A show figure's hollow torso, about 4 kg with its arms, stands on a robot's round deck. Between them goes a visible base that carries the torso and frames its feet.

Datum: deck centre at floor level, front at -y.
- Six posts on a 400 mm circle, the first on the x axis, with tops at z 407 and M6 threads.
- The torso's sole is at z 410. The belly spans x ±226 and y -214 to 206. Feet centred on x ±161, about 160 wide, run from y -262 to 211.
- M5 screws rise into the feet at (±182, -222) and (±194, 176).
- All ten screws pass in 8.5 mm sleeves.
- A 40 mm square mast at (0, -20) and a cable bundle at (0, 110) pass upward.
- Cooling air leaves downward through at least 4,500 mm².
- Deck 497 mm across, top at z 348.
- 3 g jolts, drips; 20 a year.

An upturned tray in 3 mm ABS suits this: it is wide, shallow and open below, which is what vacuum forming does well without a costly mould. The underside of its top lies on the six posts, so the sole comes to z 410 and the torso's weight goes nearly straight down.

The outline is a circle round the belly joined to two long rounded bars round the feet, with 22 mm radii in the notches between. It follows the figure with a narrow ledge. The rim hangs 30 mm, to z 380, and the sides have 4 degrees of draft to leave the form. The top edge is rounded 6 mm.

After forming, the openings are cut. One well, 90 × 200 mm, passes both mast and cables. Six slots of 10 × 120 mm let out the air through 7,000 mm². Ten 9 mm holes leave the sleeves some play.

The part in CadQuery (millimetres):

```python
"""Plinth. An upturned tray that carries the figure."""

import math
import cadquery as cq


def circle(d, angles, middle=(0, 0)):
    return [(middle[0] + d / 2 * math.cos(math.radians(a)), middle[1] + d / 2 * math.sin(math.radians(a))) for a in angles]


WALL = 3
SHELL_HOLE = 9
PLINTH_Z, FIGURE_Z, PLINTH_DRAFT, PLINTH_EDGE_R, PLINTH_LEDGE, PLINTH_NOTCH_R = 380, 410, 4, 6, 3.5, 22
TORSO_SEAM = -20
TORSO_ROWS = [(390, 222, 190, 222), (450, 234, 202, 234), (520, 242, 212, 243), (590, 238, 215, 238), (660, 217, 207, 216), (730, 184, 187, 183),
              (800, 147, 158, 147), (870, 116, 124, 115), (920, 101, 103, 101), (955, 97, 97, 97), (990, 97, 97, 97), (1030, 97, 97, 97)]
FOOT_X = 161
FOOT_W = 82
FEET = {-1: (115, 151), 1: (90, 125)}  # toes and heels: where the round end starts, and its length
FOOT_SCREWS = {-1: (182, -222), 1: (194, 176)}
SPACERS = circle(400, range(0, 360, 60))
PLINTH_WELL, PLINTH_WELL_Y, PLINTH_VENTS, PLINTH_VENT = (90, 200, 20), 45, (-140, -115, -90, 90, 115, 140), (10, 120)


def faired(rows):
    """A natural cubic spline through rows: gives the other columns at any value of the first."""
    xs, n, columns = [r[0] for r in rows], len(rows), []
    for ys in list(zip(*rows))[1:]:
        bend = [0.0] * n
        for _ in range(40):
            for i in range(1, n - 1):
                a, b = xs[i] - xs[i - 1], xs[i + 1] - xs[i]
                bend[i] = (6 * ((ys[i + 1] - ys[i]) / b - (ys[i] - ys[i - 1]) / a) - a * bend[i - 1] - b * bend[i + 1]) / (2 * (a + b))
        columns.append((ys, bend))

    def at(x):
        i = min(max(sum(row_x <= x for row_x in xs) - 1, 0), n - 2)
        h = xs[i + 1] - xs[i]
        t = (x - xs[i]) / h
        return [(1 - t) * y[i] + t * y[i + 1] - h * h * t * (1 - t) * ((2 - t) * m[i] + (1 + t) * m[i + 1]) / 6 for y, m in columns]
    return at


torso_row = faired(TORSO_ROWS)


def arc_middle(centre, r, start, end):
    """The point halfway along the shorter arc from start to end."""
    return centre + ((start + end) * 0.5 - centre).normalized() * r


def foot_end(side, belly_y, belly_r, end_y, end_r, notch_r):
    """Points round a heel (side 1) or toe (side -1) at +x, from its outer flank through the notch to the belly."""
    belly, end = cq.Vector(0, belly_y), cq.Vector(FOOT_X, end_y)
    reach, to_notch = (end - belly).Length, belly_r + notch_r
    turn = math.acos((reach ** 2 + to_notch ** 2 - (end_r + notch_r) ** 2) / (2 * reach * to_notch))
    angle = math.atan2(end_y - belly_y, FOOT_X) + side * turn
    ray = cq.Vector(math.cos(angle), math.sin(angle))
    notch = belly + ray * to_notch
    flank = end + cq.Vector(end_r, 0)
    on_end = end + (notch - end).normalized() * end_r
    on_belly = belly + ray * belly_r
    points = [flank, arc_middle(end, end_r, flank, on_end), on_end, arc_middle(notch, notch_r, on_end, on_belly), on_belly]
    return [(p.x, p.y) for p in points]


def plinth_body(inset=0.0, run_on=8):
    """The solid plinth, wavy round belly, toes and heels, run on below its rim; with an inset, the room under it."""
    _, ahead, behind = torso_row(FIGURE_Z)
    low = PLINTH_Z - run_on - inset
    grow = PLINTH_LEDGE - inset + (FIGURE_Z - low) * math.tan(math.radians(PLINTH_DRAFT))
    toe, heel = -sum(FEET[-1]) - grow + 3, sum(FEET[1]) + grow - 3
    belly_y, belly_r = TORSO_SEAM + (behind - ahead) / 2, (ahead + behind) / 2 + grow + 2
    end_r = FOOT_W - 3 + grow
    notch_r = PLINTH_NOTCH_R + PLINTH_LEDGE - grow
    heel_right = foot_end(1, belly_y, belly_r, heel - end_r, end_r, notch_r)
    toe_right = foot_end(-1, belly_y, belly_r, toe + end_r, end_r, notch_r)
    heel_left = [(-x, y) for x, y in heel_right]
    toe_left = [(-x, y) for x, y in toe_right]
    return (
        cq.Workplane("XY", origin=(0, 0, low))
        .moveTo(*toe_right[0])
        .lineTo(*heel_right[0])
        .threePointArc(heel_right[1], heel_right[2])
        .threePointArc(heel_right[3], heel_right[4])
        .threePointArc((0, belly_y + belly_r), heel_left[4])
        .threePointArc(heel_left[3], heel_left[2])
        .threePointArc(heel_left[1], heel_left[0])
        .lineTo(*toe_left[0])
        .threePointArc(toe_left[1], toe_left[2])
        .threePointArc(toe_left[3], toe_left[4])
        .threePointArc((0, belly_y - belly_r), toe_right[4])
        .threePointArc(toe_right[3], toe_right[2])
        .threePointArc(toe_right[1], toe_right[0])
        .close()
        .extrude(FIGURE_Z - inset - low, taper=PLINTH_DRAFT)
        .faces(">Z")
        .edges()
        .fillet(PLINTH_EDGE_R - inset)
    )


FEET_AT = [(s * x, y) for x, y in FOOT_SCREWS.values() for s in (1, -1)]

above_rim = cq.Workplane("XY", origin=(0, 0, PLINTH_Z)).box(600, 600, 100, centered=(True, True, False))
top = cq.Workplane("XY", origin=(0, 0, FIGURE_Z))

# way for spine and harness, air outlets and screw holes
well = (
    cq.Workplane("XY", origin=(0, PLINTH_WELL_Y, FIGURE_Z))
    .rect(PLINTH_WELL[0], PLINTH_WELL[1])
    .extrude(-WALL - 1)
    .edges("|Z")
    .fillet(PLINTH_WELL[2])
)

plinth = (
    plinth_body()
    .cut(plinth_body(WALL))
    .intersect(above_rim)
    .cut(well)
    .copyWorkplane(top)
    .pushPoints([(x, 0) for x in PLINTH_VENTS])
    .slot2D(PLINTH_VENT[1], PLINTH_VENT[0], 90)
    .cutBlind(-WALL - 1)
    .copyWorkplane(top)
    .pushPoints(SPACERS + FEET_AT)
    .circle(SHELL_HOLE / 2)
    .cutBlind(-WALL - 1)
)

result = plinth
```
